- Closes the front of an air cylinder, carries the rod's bearing and seal, and is the piston's front stop. All positions are from its inner face.
- Housing: 21 mm bore up to 3.2 mm, then a 22 H8 seat. A 2 mm air hole enters the 21 mm bore at 1.7 mm and must feed the piston side.
- Circlip: inner side at 7.7 mm, 18.2 mm clear inside. Housing ends at 10.2 mm.
- Plastic bush for the 10 mm rod: 12.06 mm outside, 6 mm long, flange 13.6 × 1 mm at the inner face, barb of 12.4 mm over its last 0.7 mm.
- Stock rod seal with wiper: groove 14 × 3.2 mm. O-ring: 19 × 1.5 mm.
- Piston's cushion: a TPU ring, 10.9 mm inside and 15.3 mm outside where it lands on the inner face and the bush's flange.
- Piston landings peak at about 830 N; 10 bar, 15 bar proof.
- 10,000 a year.

Bearing, rod seal and housing seat must share one axis, so this is a turned piece in 6061-T6, with every fitting diameter cut in the first chucking. It is anodised afterwards.

The inner 3.2 mm is turned to 19.5 mm. That leaves a 0.75 mm gap all round, which carries air from the hole to the piston. The O-ring groove has a 19.6 mm root in the 22 mm seat, for 20% squeeze.

Outside the O-ring stands a 1.6 mm collar that passes the landings to the circlip. At the groove's root, 830 N gives 830 / (π × 19.6 × 1.6) = 8 MPa in shear. Bending is higher and needs a fatigue test. The collar ends 0.1 mm short of the circlip, so that the ring can spring in.

The nose is 16.5 mm across, which clears the circlip and leaves 1.25 mm round the seal groove. Inside, the bush's bore has a groove of 12.5 mm for the barb.

The part in CadQuery (millimetres):

```python
"""Cap. Rod guide; z = 0 is its inner face, the front stop."""

import cadquery as cq

LENGTH = 37
DEAD_LENGTH = 27
STROKE = LENGTH - DEAD_LENGTH
EDGE_BREAK = 0.15  # on the edge that meets the housing's step, and on the flange seat's rim
REAR_WALL = 7  # of the housing, behind the piston
CHAMFER = 0.3  # lead-in of the pieces that go into each other
PISTON_L = 8.4
LAND = 0.8  # beside a groove
TOOL_RADIUS = 0.2  # left in turned inside corners
CUSHION_PROUD = 0.7
PISTON_Y = REAR_WALL + CUSHION_PROUD
SEAT_D = 22  # H8
CLIP_EDGE = 1.5
CLIP_T = 1
CAP_Y = PISTON_Y + PISTON_L + CUSHION_PROUD + STROKE
CLIP_Y = LENGTH - CLIP_EDGE - CLIP_T
CAP_D = SEAT_D - 0.05
CAP_SPIGOT_D, CAP_SPIGOT_L = 19.5, 3.2  # the gap round it leads the air to the piston
CAP_NOSE_D = 16.5
CAP_PLAY = 0.1  # under the circlip
ORING_ROOT, ORING_GROOVE = 19.6, 2  # 20% squeeze
CAP_LIP_BORE = 12.2
GLAND_D, GLAND_L = 14, 3.2  # groove of a stock pneumatic seal and wiper for a rod of 10
CAP_SHOULDER = CLIP_Y - CAP_PLAY - CAP_Y
ORING_AT = CAP_SPIGOT_L + LAND  # leaves a collar of 1.6, which takes the front stop's blows into the circlip
BUSH_SEAT, BUSH_L = 12, 6  # H7
FLANGE_T = 1
FLANGE_SEAT = 13.8
BARB_GROOVE_D, BARB_GROOVE_W = 12.5, 0.8
GLAND_AT = BUSH_L
CAP_L = GLAND_AT + GLAND_L + LAND


def circles_at(part, *spots):
    """The round edges of a turned piece at each (diameter, z)."""
    return part.edges("%CIRCLE").filter(
        lambda e: any(abs(2 * e.radius() - d) < 1e-4 and abs(e.Center().z - z) < 1e-4 for d, z in spots)
    )


cap = (
    cq.Workplane("XZ")
    .polyline(
        [
            (FLANGE_SEAT / 2, 0),
            (FLANGE_SEAT / 2, FLANGE_T),
            (BUSH_SEAT / 2, FLANGE_T),
            (BUSH_SEAT / 2, BUSH_L - BARB_GROOVE_W),
            (BARB_GROOVE_D / 2, BUSH_L - BARB_GROOVE_W),
            (BARB_GROOVE_D / 2, GLAND_AT),
            (GLAND_D / 2, GLAND_AT),
            (GLAND_D / 2, GLAND_AT + GLAND_L),
            (CAP_LIP_BORE / 2, GLAND_AT + GLAND_L),
            (CAP_LIP_BORE / 2, CAP_L),
            (CAP_NOSE_D / 2, CAP_L),
            (CAP_NOSE_D / 2, CAP_SHOULDER),
            (CAP_D / 2, CAP_SHOULDER),
            (CAP_D / 2, ORING_AT + ORING_GROOVE),
            (ORING_ROOT / 2, ORING_AT + ORING_GROOVE),
            (ORING_ROOT / 2, ORING_AT),
            (CAP_D / 2, ORING_AT),
            (CAP_D / 2, CAP_SPIGOT_L),
            (CAP_SPIGOT_D / 2, CAP_SPIGOT_L),
            (CAP_SPIGOT_D / 2, 0),
        ]
    )
    .close()
    .revolve(360, (0, 0, 0), (0, 1, 0))
)
cap = circles_at(cap, (ORING_ROOT, ORING_AT), (ORING_ROOT, ORING_AT + ORING_GROOVE), (CAP_NOSE_D, CAP_SHOULDER)).fillet(TOOL_RADIUS)
cap = circles_at(cap, (CAP_SPIGOT_D, 0), (BUSH_SEAT, FLANGE_T), (CAP_NOSE_D, CAP_L), (CAP_LIP_BORE, CAP_L)).chamfer(CHAMFER)
cap = circles_at(cap, (CAP_D, CAP_SPIGOT_L), (FLANGE_SEAT, 0)).chamfer(EDGE_BREAK)  # small, for the seat's narrow step and the cushion

result = cap
```
